- Ties one end of a robot's balancing cylinder to its pin. The same eye serves both ends.
- Datum: the pin's axis and the bearing's middle plane.
- Bearing: double-row roller, 40 × 68 × 38, sealed, held on one side by a bore circlip.
- Pin: 50 mm thick up to the bearing's inner ring. The boss that carries it begins 48 mm from the middle plane.
- Cylinder end: M24 × 2 stud, 28 mm long, against a face 80 mm from the pin's axis. The stud must be locked with an M6 × 10 brass-tipped screw.
- Room: an accumulator's side passes 61 mm from the cylinder's axis. The accumulator is 110 mm thick and lies on the side away from the boss, 30° off the pin's axis.
- Pull: 43 kN in fast moves, 58 kN at most, always along the stud.
- Two per robot, 3,000 a year.

At 3,000 a year a small sand casting in ductile iron saves most of the cutting that a solid block would need. Only the bearing seat, the shank's face and the threads are machined.

The ring is 112 mm outside and 50 mm wide, 23 mm clear of the boss. On the other side the accumulator's axis lies 116 × cos 30° = 100 mm from the middle plane, so it passes the ring's face with 100 − 55 − 25 = 20 mm to spare. Beside the bearing 22 mm of wall remains on each side: 58,000 / (2 × 22 × 50) = 26 MPa on average at the highest pull.

The bearing rests on a shoulder with a 61 mm hole, through which the 50 mm pin passes freely. The circlip closes the other side.

The shank is 44 mm wide and blends into the ring with 30 mm radii. Its thread is 31 mm deep, and the drill stops 9 mm short of the bearing's bore. The locking screw enters from the side, 16 mm behind the shank's face, and bears on the stud.

The model, in CadQuery:

```python
"""Balancer eye."""

from math import sqrt
import cadquery as cq

STOCK = 3  # on machined faces of castings
PRESS = 0.02
PITCH = {6: 1, 24: 2}
BORE_CLIP, CLIP_GROOVE, CLIP_DEPTH = 2.5, 2.65, 1.5  # DIN 472, for bores of 68 to 75
ROD_END = 80
EYE_D, EYE_WIDTH, EYE_BEARING = 112, 50, (40, 68, 38)  # two sealed rows of cylindrical rollers, which also keep the barrel from rolling over
LEAD_IN = 0.8
LOCKING_SCREW = (6, 10)


def tapped(plane, size, depth):
    """The thread and its drill, which go down from the plane."""
    drill = size - PITCH[size]
    thread = cq.Workplane(plane).circle(size / 2).extrude(-depth)
    return thread.union(cq.Workplane(plane).circle(drill / 2).extrude(-depth - 3 * PITCH[size]))


def balancer_eye_casting():
    r, half, blend = EYE_D / 2, 22, 30
    x = sqrt((r + blend) ** 2 - (half + blend) ** 2)
    tx, ty = x * r / (r + blend), (half + blend) * r / (r + blend)
    return (
        cq.Workplane("XY")
        .moveTo(ROD_END + STOCK, -half)
        .lineTo(ROD_END + STOCK, half)
        .lineTo(x, half)
        .tangentArcPoint((tx, ty), relative=False)
        .threePointArc((-r, 0), (tx, -ty))
        .tangentArcPoint((x, -half), relative=False)
        .close()
        .extrude(EYE_WIDTH / 2, taper=2)
        .mirror("XY", union=True)
        .faces("|Z")
        .edges()
        .fillet(2)
    )


top = EYE_WIDTH / 2
bearing_r = (EYE_BEARING[1] - PRESS) / 2
seat = -EYE_BEARING[2] / 2

# bearing and shoulder
bore = (
    cq.Workplane("XZ")
    .polyline([
        (0, -top - 1), (61 / 2, -top - 1), (61 / 2, seat), (bearing_r, seat),
        (bearing_r, top - LEAD_IN), (bearing_r + LEAD_IN, top), (bearing_r + LEAD_IN, top + 1), (0, top + 1),
    ])
    .close()
    .revolve(360, (0, 0), (0, 1))
)
circlip = (
    cq.Workplane("XY", origin=(0, 0, EYE_BEARING[2] / 2 + BORE_CLIP - CLIP_GROOVE))
    .circle(EYE_BEARING[1] / 2 + CLIP_DEPTH)
    .extrude(CLIP_GROOVE)
)
locking_screw = tapped(cq.Plane.named("XY", origin=(ROD_END - 16, 0, top)), LOCKING_SCREW[0], 16)
shank_plane = cq.Plane.named("YZ", origin=(ROD_END, 0, 0))
shank_face = cq.Workplane(shank_plane).circle(66 / 2).extrude(STOCK + 1)
shank = tapped(shank_plane, 24, 31)  # M24x2

result = (
    balancer_eye_casting()
    .cut(bore)
    .cut(circlip)
    .cut(locking_screw)
    .cut(shank_face)
    .cut(shank)
)
```
